Design the disc that shuts a quarter-turn valve in a 65 mm water and oil line, drop-tight at 16 bar from either side; we need 6,000 a year. Measured from where the pipe's and stem's axes cross, the rubber seat has a 63 mm bore, with sealing flats 29.8 mm above and below, round the stem. The stem slides in from above: 13.96 mm round, then a hexagon of 12.04 mm across flats from 6 to 29 mm below centre, with two flats facing the flow when shut, then 11.96 mm round. It can pass on 67 Nm if the disc jams. A 5 mm pin, parallel to the flow when shut, crosses the stem 13 mm above centre; it must sit tight in the disc and carries no torque.

Water, oil and a sliding rubber seal call for stainless steel without a coating, so I cast 316L by the investment process and grind and polish the rim.

The rim is 64 mm across and rounded to R1.5, which presses 0.5 mm into the seat without cutting it. The hub is 61 mm long, so each end squeezes its flat 0.7 mm.

The plate tapers from 7 mm at the middle to 4 mm near the rim. Beside the hub, 16 bar bends a section 61 mm long with 15 Nm. It thins from 6.4 mm at its middle to 4 mm near its ends, which leaves a modulus of about 260 mm³: some 58 MPa, well below the 170 MPa at which 316L yields.

A 14 mm bore from above lets the stem's round part in; below it a 12.1 mm hexagon takes the torque. The 19 mm hub leaves 2.5 mm of wall round both; even without the plate's help, 67 Nm would shear that ring to about 71 MPa. The pin's hole is 4.98 mm, a press fit.

The part in build123d (millimetres):

```python
"""Disc."""

from collections import namedtuple
from math import hypot, radians, tan
from build123d import *

Y = Vector(0, 1, 0)
Z = Vector(0, 0, 1)
CUT = Mode.SUBTRACT
Holes = namedtuple("Holes", "at way d depth pitch end", defaults=(0, "point"))  # end: point (carbide drill), twist (jig drill), flat or through
DRILL_POINT = 140
TWIST_POINT = 118
RING_R = 51.5
RING_W = 46
BORE_R = 31.5
SEAT_FLAT = 29.8
SQUEEZE, HUB_SQUEEZE = 0.5, 0.7  # the disc's rim and each end of its hub into the seat
DISC_R, HUB_END, HUB_D, DISC_T, DISC_RIM, DISC_EDGE_R = BORE_R + SQUEEZE, SEAT_FLAT + HUB_SQUEEZE, 19, 7, 4, 1.5
STEM_D = 14
STEM_HEX = 12.1
HEX_TO = -6
PIN_D = 5
PIN_Z = 13
HUB_BORE = Holes([(0, 0, HUB_END)], -Z, STEM_D, HUB_END - HEX_TO + 1.5)
PIN_HOLE = Holes([(0, -HUB_D / 2, PIN_Z)], Y, PIN_D - 0.02, HUB_D, end="through")  # 0.028 tight on an m6 pin


def revolved(points, on=Plane.XY, mode=Mode.ADD):
    """Revolves a closed (radius, height) outline about the normal of a plane."""
    with BuildSketch(Plane(on.origin, on.x_dir, -on.y_dir)) as half:
        Polygon(*points, align=None)
    revolve(half.sketch, Axis(on.origin, on.z_dir), mode=mode)


def tap_drill(holes):
    """Diameter and depth of the drilled hole."""
    return round((holes.d - holes.pitch) * 20) / 20, holes.depth + (holes.end != "through") * 1.6 * holes.pitch


def drilled(*tables):
    for holes in tables:
        d, depth = tap_drill(holes)
        wall = [(holes.d / 2, 0), (holes.d / 2, holes.depth)] + [(d / 2, holes.depth), (d / 2, depth)] * (depth > holes.depth)
        point = d / 2 * tan(radians(90 - {"point": DRILL_POINT, "twist": TWIST_POINT}.get(holes.end, 180) / 2))
        for at in holes.at:
            revolved([(0, 0), *wall, (0, depth + point)], Plane(at, z_dir=holes.way), CUT)


def rounded(points):
    """A polygon of (x, y, corner radius)."""
    with BuildSketch() as shape:
        Polygon(*[p[:2] for p in points], align=None)
        for x, y, r in points:
            if r:
                fillet(shape.vertices().sort_by_distance((x, y, 0))[0], r)
    return shape.face()


def disc_section(edge_r=DISC_EDGE_R):
    """Half the disc's section: it tapers to a wedge of 90 degrees with a round edge."""
    apex = DISC_R + hypot(DISC_EDGE_R, DISC_EDGE_R) - DISC_EDGE_R
    half = [(0, DISC_T / 2, 0), (HUB_D / 4, DISC_T / 2, 0), (apex - DISC_RIM / 2, DISC_RIM / 2, DISC_EDGE_R)]
    return rounded([(r, -y, corner) for r, y, corner in half] + [(apex, 0, edge_r)] + half[::-1])


def disc_casting(stock=0, edge_r=DISC_EDGE_R):
    with BuildPart() as part:
        Cylinder(HUB_D / 2, 2 * HUB_END, rotation=(0, 0, 45))
        fillet(part.edges().filter_by(GeomType.CIRCLE), DISC_EDGE_R)
        if stock:
            Cylinder(HUB_D / 2 - DISC_EDGE_R + 0.2, 2 * RING_R)
        revolve(disc_section(edge_r), Axis.Y)
        Box(2 * RING_R, RING_W, 2 * (HUB_END + stock), mode=Mode.INTERSECT)
    return part.part


with BuildPart() as part:
    add(disc_casting())
    with BuildSketch():
        RegularPolygon(STEM_HEX / 2, 6, major_radius=False)
    extrude(amount=-HUB_END, mode=CUT)
    drilled(HUB_BORE, PIN_HOLE)

result = part.part
```
